- Hand nut that locks and frees the ball joint of a paint edger's handle.
- Datum: the ball's centre, heights upward.
- Screws on a boss with a right-hand outside thread: 46 mm over the ridge, 44 mm at its root, pitch 2.5 mm, load flank 20°, wall drafted 1°. The boss's top is at 2.1 mm, and the dome below it at -7.5 mm.
- Presses on a loose washer: flange 42 mm across with its top at 5.5 mm, and a ring 34.2 mm across that rises from it to 8.5 mm.
- The handle sweeps low over the top.
- Turned by wet fingers with up to 2 N m. Thread load is 250 N at most, clamp and pull together.
- Moulds can't unscrew an inside thread.
- Yearly need: 200,000.

Since the mould can't unscrew, the nut must strip off its threaded core. PP stretches enough for a ridge 1 mm deep: 1/22.2 = 4.5%. The ridge starts with a ramp and follows the bore's 1° draft. With 0.15 mm of radial play it overlaps the boss's thread by 0.85 mm over about two turns, so 250 N gives only 1 MPa.

The nut is 54.5 mm across and 15 mm high. Its foot stays 1 mm above the dome, so it can follow a wearing ball down. The opening is 34.6 mm, 0.2 mm a side clear of the washer's ring, and the lip bears on the flange around it. The top is flush with the ring and falls away in a low crown under the handle.

At 2 N m the fingers push with 2000/54.5 = 37 N on each side. Six recesses, about 1.5 mm deep, give wet fingers an edge to push on.

The part in FreeCAD (millimetres):

```python
"""Collar nut."""

import FreeCAD as App
import Part
from FreeCAD import Vector
from math import atan2, cos, pi, radians, sin, sqrt, tan

WALL = 2.5
DRAFT = 1
EDGE = 0.3  # radius of small edges
PLAY = 0.2  # clearance a side between the mouldings
BOSS_H, BALL_Z = 19.1, 17
THREAD_D, THREAD_PITCH, THREAD_DEPTH, THREAD_CREST, THREAD_EDGE, THREAD_PLAY = 46, 2.5, 1, 0.65, 0.2, 0.15
LOAD_FLANK, BACK_FLANK, RAMP_R, RAMP_ARC = 20, 30, 5, 45
THREAD_Z, THREAD_TURNS, ENGAGED_TURNS = 17.5, 2.5, 2.1
TOP = 8.5  # of washer and collar, which are flush
WASHER_RING_D = 34.2
WASHER_Z = 3
COLLAR_D, COLLAR_H, COLLAR_CROWN, COLLAR_EDGE = 54.5, 15, 2.4, 1.5
RECESS_D, RECESS_W, RECESS_FLANK, RECESS_COUNT = 51, 17, 55, 6
RECESS_CORNER, RECESS_EDGE = 1, 0.6
COLLAR_TURN = -12
SLOPE = tan(radians(DRAFT))
BOSS_R = THREAD_D / 2 - THREAD_DEPTH
ORIGIN, UP = Vector(0, 0, 0), Vector(0, 0, 1)


def thread_r(z, way):
    """Radius of the boss (way 1) or of the collar's bore (-1) at a height over the base's underside; both have the same draft."""
    return BOSS_R + (BOSS_H - z) * SLOPE + (THREAD_DEPTH + THREAD_PLAY if way < 0 else 0)


def rounded(before, corner, after, radius):
    """Start, middle and end of the arc that rounds a corner."""
    a, b = (before - corner).normalize(), (after - corner).normalize()
    half = a.getAngle(b) / 2
    middle = corner + (a + b).normalize() * (radius / sin(half) - radius)
    return corner + a * (radius / tan(half)), middle, corner + b * (radius / tan(half))


def thread(wall_r, way):
    """A right-hand ridge that follows its wall's draft, outward (way 1) or inward (-1); it rises from a ramped start, load flank up."""
    root, crest = wall_r - way * EDGE, wall_r + way * THREAD_DEPTH
    load, back = [(THREAD_DEPTH + EDGE) * tan(radians(flank)) for flank in (LOAD_FLANK, BACK_FLANK)]
    root_back, root_load = Vector(root, 0, -THREAD_CREST - back), Vector(root, 0, load)
    crest_back, crest_load = Vector(crest, 0, -THREAD_CREST), Vector(crest, 0, 0)
    low = rounded(root_back, crest_back, crest_load, THREAD_EDGE)
    high = rounded(crest_back, crest_load, root_load, THREAD_EDGE)
    section = Part.Wire([
        curve.toShape()
        for curve in (
            Part.LineSegment(root_back, low[0]),
            Part.Arc(*low),
            Part.LineSegment(low[2], high[0]),
            Part.Arc(*high),
            Part.LineSegment(high[2], root_load),
            Part.LineSegment(root_load, root_back),
        )
    ])

    # The helix is a straight line on the unrolled cone of the wall
    height = THREAD_PITCH * THREAD_TURNS
    wall = Part.makeCone(wall_r, wall_r + way * height * SLOPE, height).Faces[0].Surface
    length = height / cos(radians(DRAFT))
    line = Part.Geom2d.Line2dSegment(
        App.Base.Vector2d(0, 0),
        App.Base.Vector2d(2 * pi * length / THREAD_PITCH, length),
    )
    path = Part.Wire([line.toShape(wall)])

    ramp_x = crest - way * RAMP_R
    ramp = Part.Face(section).revolve(Vector(ramp_x, 0, 0), Vector(0, 0, -way), RAMP_ARC)
    return path.makePipeShell([section], True, True).fuse(ramp)


foot, lip, opening = TOP - COLLAR_H, WASHER_Z + WALL, WASHER_RING_D / 2 + PLAY
# Tight, its thread's load flank lies on the boss's
start = THREAD_Z - ENGAGED_TURNS * THREAD_PITCH - (THREAD_DEPTH - THREAD_PLAY) * tan(radians(LOAD_FLANK))
ridge = (
    thread(thread_r(start, -1), -1)
    .rotated(ORIGIN, UP, 270 - 360 * ENGAGED_TURNS - COLLAR_TURN)
    .translated(Vector(0, 0, start - BALL_Z))
)

# The crown is an arc that starts level at the opening
crown_w = COLLAR_D / 2 - COLLAR_H * SLOPE - opening
crown_r = (crown_w**2 + COLLAR_CROWN**2) / (2 * COLLAR_CROWN)
crown_half = atan2(COLLAR_CROWN, crown_w)
crown = Part.Arc(
    Vector(opening, 0, TOP),
    Vector(opening + crown_r * sin(crown_half), 0, TOP - crown_r * (1 - cos(crown_half))),
    Vector(opening + crown_w, 0, TOP - COLLAR_CROWN),
)
walls = Part.makePolygon([
    Vector(opening + crown_w, 0, TOP - COLLAR_CROWN),
    Vector(COLLAR_D / 2, 0, foot),
    Vector(thread_r(BALL_Z + foot, -1), 0, foot),
    Vector(thread_r(BALL_Z + lip, -1), 0, lip),
    Vector(opening, 0, lip),
    Vector(opening, 0, TOP),
])
collar = Part.Face(Part.Wire([crown.toShape()] + walls.Edges)).revolve(ORIGIN, UP, 360)
collar = collar.makeFillet(
    COLLAR_EDGE,
    [e for e in collar.Edges if abs(e.CenterOfMass.z - (TOP - COLLAR_CROWN)) < 0.01],
)
collar = collar.makeFillet(EDGE, [max(collar.Edges, key=lambda e: e.CenterOfMass.z)])

# Finger recesses, blended into the crown
recess_r = RECESS_D / 2 + COLLAR_H * SLOPE
flank_normal = Vector(sin(radians(RECESS_FLANK)), cos(radians(RECESS_FLANK)), 0)
flank_way = Vector(cos(radians(RECESS_FLANK)), -sin(radians(RECESS_FLANK)), 0)
corner_d = Vector(RECESS_W / 2, -COLLAR_D / 2, 0).dot(flank_normal) - RECESS_CORNER
corner_centre = flank_normal * corner_d + flank_way * sqrt((recess_r + RECESS_CORNER) ** 2 - corner_d**2)


def recess_section(z):
    """Outline of a recess at a height; the draft widens it upward."""
    growth = (z - foot) * SLOPE
    radius = RECESS_CORNER + growth
    centre = corner_centre + Vector(0, 0, z)
    inward = Vector(-corner_centre.x, -corner_centre.y, 0).normalize()
    floor_end = centre + inward * radius
    middle = centre + (inward + flank_normal).normalize() * radius
    flank_end = centre + flank_normal * radius
    outside = flank_end + flank_way * (2 * (COLLAR_D - RECESS_D))
    right = [floor_end, middle, flank_end, outside]
    left = [Vector(-p.x, p.y, p.z) for p in right]
    return Part.Wire([
        curve.toShape()
        for curve in (
            Part.LineSegment(left[3], left[2]),
            Part.Arc(left[2], left[1], left[0]),
            Part.Arc(left[0], Vector(0, growth - recess_r, z), right[0]),
            Part.Arc(right[0], right[1], right[2]),
            Part.LineSegment(right[2], right[3]),
            Part.LineSegment(right[3], left[3]),
        )
    ])


recess = Part.makeLoft([recess_section(foot), recess_section(TOP)], True, True)
recesses = [
    recess.rotated(ORIGIN, UP, 90 + 90 / RECESS_COUNT + i * 360 / RECESS_COUNT)
    for i in range(RECESS_COUNT)
]
collar = collar.cut(recesses)
recess_edges = sorted(
    [e for e in collar.Edges if 0.6 * RECESS_W < e.Length < RECESS_W],
    key=lambda e: e.CenterOfMass.z,
)[-RECESS_COUNT:]
collar = collar.makeFillet(RECESS_EDGE, recess_edges)

result = collar.fuse(ridge)
Part.show(result)
```
